In a toy's spring motor, one shaft is driven by the gear before it and drives the speed governor after it. Heights are from the motor's back plate, in mm.

- Teeth: module 0.4, pressure angle 20 degrees. Wheels of 20 teeth or more are shifted in by 0.25 module, and smaller pinions out by as much.
- Driver: a 20-tooth PA6 wheel, from 3.35 to 4.45, 6.4 from this axis.
- Driven: a 10-tooth PA6 pinion, from 3.2 to 6.4, also at 6.4.
- The mainspring's wheel, 19.8 across the teeth, turns 12.5 away, from 0.4 to 2.7.
- The shaft has a knurled seat of 2.2 diameter, up to a collar at 6.
- Torque up to 5.6 mN·m, at 170 rpm, greased.
- Quantity: 500,000 a year.

Both centre distances are 6.4 mm, so each pair has 32 teeth in all: 12 teeth toward the driver and 22 toward the governor.

The mainspring's wheel sets the layout. It comes within 2.6 mm of this axis, and the 12-tooth pinion has a tip radius of 2.9 mm. So the pinion starts above it, at 3.35 mm. Below is only a plain hub, under 3.9 mm across, which passes with about 0.65 mm to spare and gives the press fit its length.

The 22-tooth wheel sits on top, 1.1 mm wide, and its upper face meets the collar. Tooth load at the pinion is 5.6 / 2.4 = 2.3 N.

Both mates are PA6, so I take acetal, injection moulded in one piece. The bore is 2.17 mm for the knurled seat and leaves 0.9 mm under the pinion's teeth. The gate's scar lies in a 0.3 mm pocket in the upper face.

The part in build123d (millimetres):

```python
"""Output gear. z = 0 is the hub's lower end, 0.15 above the motor's back plate."""

from math import acos, cos, degrees, pi, radians, sin, tan
from build123d import *

SLIGHT_DRAFT = 0.6
SHAFT_GRIP = 0.03
GATE_POCKET_D, GATE_POCKET_DEPTH = 1.3, 0.6  # sinks the gate's scar below the upper face, here by half this depth
SMALL_LEAD_IN = 0.2
SEAT_D = 2.2
MODULE, PRESSURE_ANGLE, SHIFT, BACKLASH = 0.4, 20, 0.25, 0.1
STEP_TEETH = 20
OUTPUT_PINION_TEETH = 12
OUTPUT_TEETH = 22
STEP_WHEEL_W = 1.1
OUTPUT_PINION_AT = 3.2
OUTPUT_WHEEL_AT = 4.75
OUTPUT_HUB_D = 3.9
OUTPUT_L = OUTPUT_WHEEL_AT + STEP_WHEEL_W
OUTPUT_GATE = (2.2, 0)


def polar(r, angle, origin=(0, 0)):
    return (origin[0] + r * cos(radians(angle)), origin[1] + r * sin(radians(angle)))


def outline(points, plane=Plane.XY):
    with BuildSketch(plane) as sketch:
        with BuildLine():
            Polyline(*points, close=True)
        make_face()
    return sketch.sketch


def pin(at, d, start, end, mouth=0, draft=0):
    """A round pin or hole along z, narrowing by draft; mouth flares it at its start, or chamfers its far end if negative."""
    r, way = d / 2, 1 if end > start else -1
    far = r - abs(end - start) * tan(radians(draft))
    side = [(r + mouth, start), (r, start + way * mouth), (far, end)] if mouth > 0 else [(r, start), (far, end + way * mouth), (far + mouth, end)]
    with BuildPart() as tool:
        revolve(outline([(0, start), *dict.fromkeys(side), (0, end)], Plane.XZ), Axis.Z)
    return tool.part.moved(Location(at))


def gate_pocket(at, face, way, depth=GATE_POCKET_DEPTH):
    return pin(at, GATE_POCKET_D, face, face + way * depth, draft=10)


def gear_outline(teeth, z=0):
    """Involute teeth, one centred on +x; pinions are shifted out and wheels in by the same amount."""
    pinion = teeth < STEP_TEETH
    shift, angle = (SHIFT if pinion else -SHIFT), radians(PRESSURE_ANGLE)
    pitch = MODULE * teeth / 2
    base, tip, root = pitch * cos(angle), pitch + MODULE * (1 + shift), pitch - MODULE * (1.25 - shift)
    thick = MODULE * (pi / 2 + 2 * shift * tan(angle)) - BACKLASH * (0.3 if pinion else 0.7)

    def half(r):
        roll = acos(min(base / r, 1))
        return degrees(thick / (2 * pitch) + tan(angle) - angle - tan(roll) + roll)

    start, step = max(base, root), 360 / teeth
    with BuildSketch(Plane.XY.offset(z)) as sketch:
        with BuildLine():
            for a in (k * step for k in range(teeth)):
                for side in (-1, 1):
                    ThreePointArc(*(polar(r, a + side * half(r)) for r in (start, (start + tip) / 2, tip)))
                    if root < base:
                        Line(*(polar(r, a + side * half(base)) for r in (root, base)))
                Line(polar(tip, a - half(tip)), polar(tip, a + half(tip)))
                Line(polar(root, a + half(start)), polar(root, a + step - half(start)))
        make_face()
    return sketch.sketch


with BuildPart() as gear:
    extrude(gear_outline(OUTPUT_PINION_TEETH, OUTPUT_PINION_AT), OUTPUT_WHEEL_AT - OUTPUT_PINION_AT)
    extrude(gear_outline(OUTPUT_TEETH, OUTPUT_WHEEL_AT), STEP_WHEEL_W)
    add(pin((0, 0), OUTPUT_HUB_D, OUTPUT_WHEEL_AT, 0, draft=SLIGHT_DRAFT))
    add(gate_pocket(OUTPUT_GATE, OUTPUT_L, -1, GATE_POCKET_DEPTH / 2), mode=Mode.SUBTRACT)
    add(pin((0, 0), SEAT_D - SHAFT_GRIP, OUTPUT_L, 0, SMALL_LEAD_IN), mode=Mode.SUBTRACT)

result = gear.part
```
